- Holds the top of one dolly leg under a vacuum vessel. The legs are unscrewed when the pump is installed.
- Four per pump, 1,200 a year.
- Datum: the vessel's axis and the underside of its floor. The floor is stainless steel 304, 10 mm thick, and must not be pierced.
- Position: x ±85, y ±85 mm. The floor's flat underside ends at a radius of 130.3 mm.
- Leg: an M10 rod whose top end stands 12 mm below the floor.
- Load: a quarter of 40 kg, 100 N, pressing upward, with knocks from rolling over sills.

The leg needs a thread, and the floor can't be drilled through. So a blind-tapped boss is welded under the floor. It is turned from 304 bar, which welds to the floor like for like.

The boss centre lies 120.2 mm from the vessel's axis. An 18 mm boss reaches 129.2 mm, which leaves 1.1 mm of flat floor outside it for the weld. A 20 mm boss would leave 0.1 mm. Round the M10 thread there are still 4 mm of wall.

The boss is 28 mm long. The rod enters by 16 mm, 1.6 times its diameter. The full thread goes 3 mm deeper, so the rod doesn't jam at its end, and the tap drill 3 mm beyond that. The last 6 mm are solid and keep the hole away from the weld.

A 1 mm chamfer breaks the outer rim of the open end.

The model, in OpenSCAD:

```openscad
// Leg boss, on its own axis and upside down: the open end is at z = 0,
// the end welded to the floor's underside at z = -28.

$fn = 96;
eps = 0.01;

PITCH = 1.5;  // M10, ISO 261 coarse
LEG_IN = 16;
BOSS_D = 18;
BOSS_L = 28;
CHAMFER = 1;

module boss(d, low, high) {
    translate([0, 0, low])
        cylinder(d = d, h = high - low);
}

// Blind tapped hole, down from z = 0.
module tapped(d, depth, pitch) {
    boss(d, -depth, eps);
    boss(d - pitch, -depth - 2 * pitch, eps);
}

difference() {
    union() {
        boss(BOSS_D, -BOSS_L, -CHAMFER);
        translate([0, 0, -CHAMFER])
            cylinder(d1 = BOSS_D, d2 = BOSS_D - 2 * CHAMFER, h = CHAMFER);
    }
    tapped(10, LEG_IN + 3, PITCH);
}
```
